- Moving table of a belt-driven slide; carries 3 kg. Datum: middle of its underside, x along the travel, mm.
- Tool on top: M5 at (±20, ±29), 3 mm dowels at (0, ±29).
- Roller pins from below, M5, reaching 9.5 up: two screw in at (±31.5, −29). Two at (±31.5, 29) screw into bushes 13 across and 8 high, which are turned from above and shift the pins 0.5 any way; the pins pull them down.
- M3 cap screws from above hold parts underneath: (−31 and −17, ±9.5), (9, ±6.5), and (25.5, ±10.5), the last pair sliding 4 each way.
- Sensor vane below: M3 × 6 screws at (−13.5, 33.5) and (−6.5, 33.5), through 1 mm sheet.
- Loads: 200 N hand at y 30; 750 N lengthwise at the stops.
- Room: 120 long, 20 high, but no further than x 43: at the motor-end stop the motor's mounting plate stands at x 49.5, and the buffer gives up to 6.
- 800 a year.

The rollers run true only if their four seats agree, so all seats and through holes are milled from above in one set-up. 6061-T6 plate suits this and takes threads well. A casting would need the same cuts.

The bushes settle the thickness: an 8 mm seat plus a 3 mm floor for the pin to pull against gives 11 mm. The floor's hole is 6.5 mm, as a 5 mm pin shifted 0.5 mm either way sweeps 6 mm. At 80 × 76 mm the plate leaves about 2 mm of wall round these seats.

The tool needs a flat face, so the M3 heads sit 4.5 mm deep, 1.5 mm below the surface. The sliding pair gets stepped slots, 8 mm between end centres, with room for washers.

From below come the vane's two blind threads and a pocket of 15 × 48 × 8 mm, which takes out about 15 g.

The part in FreeCAD (millimetres):

```python
"""Carriage plate."""

import math
import FreeCAD as App
import Part
from FreeCAD import Vector

M3 = 3
M3_PITCH = 0.5
M3_CLEAR = 3.4
M3_BORE = 6.2
M5 = 5
LEAD_IN = 0.3
EDGE_R = 0.5
BODY_W = 40
ROD_Y = 18.5
PLATE_L = 80
PLATE_W = 76
PLATE_T = 11
ROLLER_TO_ROD = 10.5
ROLLER_X, ROLLER_Y = 31.5, ROD_Y + ROLLER_TO_ROD
TOOL_X, DOWEL_D = 20, 3
ECCENTRIC_D = 13
ECCENTRIC_H = 8
PIN_WAY = 6.5
SCREW_SUNK = 4.5
WASHER_T = 0.5
WASHER_SLOT = 7.4
FIXED_X, FIXED_SCREWS = -24, [(x, y) for x in (-7, 7) for y in (-9.5, 9.5)]
SLIDING_X, SLIDING_SCREWS, TAKE_UP = 25.5, [(0, -10.5), (0, 10.5)], 4
BLOCK_X, BLOCK_SCREWS = 9, [(0, -6.5), (0, 6.5)]
RELIEF_X, RELIEF_L, RELIEF_W, RELIEF_DEEP, RELIEF_R = -4, 15, 48, 8, 4.5  # a pocket in the plate's underside
SWITCH_H = 6
FLAG_X = -10
FLAG_HOLES, FLAG_TAPPED, FLAG_DRILLED = [(-3.5, 6), (3.5, 6)], 6.5, 8
SENSING_GAP = 1.5
FLAG_Y = BODY_W / 2 + SWITCH_H + SENSING_GAP
FIXED_PINS = [(x, -ROLLER_Y) for x in (-ROLLER_X, ROLLER_X)]
ECCENTRICS = [(x, ROLLER_Y) for x in (-ROLLER_X, ROLLER_X)]
TOOL_HOLES = [(x, y) for x in (-TOOL_X, TOOL_X) for y in (-ROLLER_Y, ROLLER_Y)]
DOWELS = [(0, -ROLLER_Y), (0, ROLLER_Y)]
SUNK_SCREWS = [(FIXED_X + x, y) for x, y in FIXED_SCREWS] + [(BLOCK_X + x, y) for x, y in BLOCK_SCREWS]
SLOTS = [(SLIDING_X + x, y) for x, y in SLIDING_SCREWS]
FLAG_SCREWS = [(FLAG_X + x, FLAG_Y + y) for x, y in FLAG_HOLES]


def drill_point(d):
    """Height of a 118 degree drill's point."""
    return d / 2 / math.tan(math.radians(59))


def blind_hole(d, depth, top=0.0, way=-1):
    """Half section (r, z) of a drilled hole, from its mouth to its point."""
    return [(d / 2, top), (d / 2, top + way * depth), (0, top + way * (depth + drill_point(d)))]


def turned(outline):
    """A half section (r, z) revolved about Z."""
    points = [Vector(r, 0, z) for r, z in outline]
    face = Part.Face(Part.makePolygon(points + points[:1]))
    return face.revolve(Vector(0, 0, 0), Vector(0, 0, 1), 360)


def rounded_block(length, width, height, radius, x=0):
    """A block standing on z = 0, centred on (x, 0), with rounded upright edges."""
    block = Part.makeBox(length, width, height, Vector(x - length / 2, -width / 2, 0))
    return block.makeFillet(radius, [e for e in block.Edges if e.BoundBox.ZLength > height / 2])


def drilled(d, depth, x, y):
    """A round hole sunk from the plate's top."""
    return Part.makeCylinder(d / 2, depth, Vector(x, y, PLATE_T - depth))


def slot(travel, width, depth, x, y):
    """A slot along X sunk from the plate's top."""
    a, r, z = travel / 2, width / 2, PLATE_T - depth
    outline = Part.Wire([
        Part.LineSegment(Vector(x - a, y - r, z), Vector(x + a, y - r, z)).toShape(),
        Part.Arc(Vector(x + a, y - r, z), Vector(x + a + r, y, z), Vector(x + a, y + r, z)).toShape(),
        Part.LineSegment(Vector(x + a, y + r, z), Vector(x - a, y + r, z)).toShape(),
        Part.Arc(Vector(x - a, y + r, z), Vector(x - a - r, y, z), Vector(x - a, y - r, z)).toShape(),
    ])
    return Part.Face(outline).extrude(Vector(0, 0, depth))


plate = rounded_block(PLATE_L, PLATE_W, PLATE_T, EDGE_R)
plate = plate.makeChamfer(LEAD_IN, [e for e in plate.Edges if e.BoundBox.ZLength < PLATE_T / 2])

plate = plate.cut([drilled(M5, PLATE_T, x, y) for x, y in TOOL_HOLES + FIXED_PINS])
plate = plate.cut([drilled(DOWEL_D, PLATE_T, x, y) for x, y in DOWELS])

eccentric = turned([
    (0, 0),
    (PIN_WAY / 2, 0),
    (PIN_WAY / 2, PLATE_T - ECCENTRIC_H),
    (ECCENTRIC_D / 2, PLATE_T - ECCENTRIC_H),
    (ECCENTRIC_D / 2, PLATE_T - LEAD_IN),
    (ECCENTRIC_D / 2 + LEAD_IN, PLATE_T),
    (0, PLATE_T),
])
plate = plate.cut([eccentric.translated(Vector(x, y, 0)) for x, y in ECCENTRICS])

for d, depth in ((M3_BORE, SCREW_SUNK), (M3_CLEAR, PLATE_T)):
    plate = plate.cut([drilled(d, depth, x, y) for x, y in SUNK_SCREWS])

for width, depth in ((WASHER_SLOT, SCREW_SUNK + WASHER_T), (M3_CLEAR, PLATE_T)):
    plate = plate.cut([slot(2 * TAKE_UP, width, depth, x, y) for x, y in SLOTS])

plate = plate.cut(rounded_block(RELIEF_L, RELIEF_W, RELIEF_DEEP, RELIEF_R, RELIEF_X))

flag_hole = turned([(0, 0), (M3 / 2, 0), (M3 / 2, FLAG_TAPPED), *blind_hole(M3 - M3_PITCH, FLAG_DRILLED - FLAG_TAPPED, FLAG_TAPPED, 1)])
plate = plate.cut([flag_hole.translated(Vector(x, y, 0)) for x, y in FLAG_SCREWS])

result = plate
Part.show(result)
```
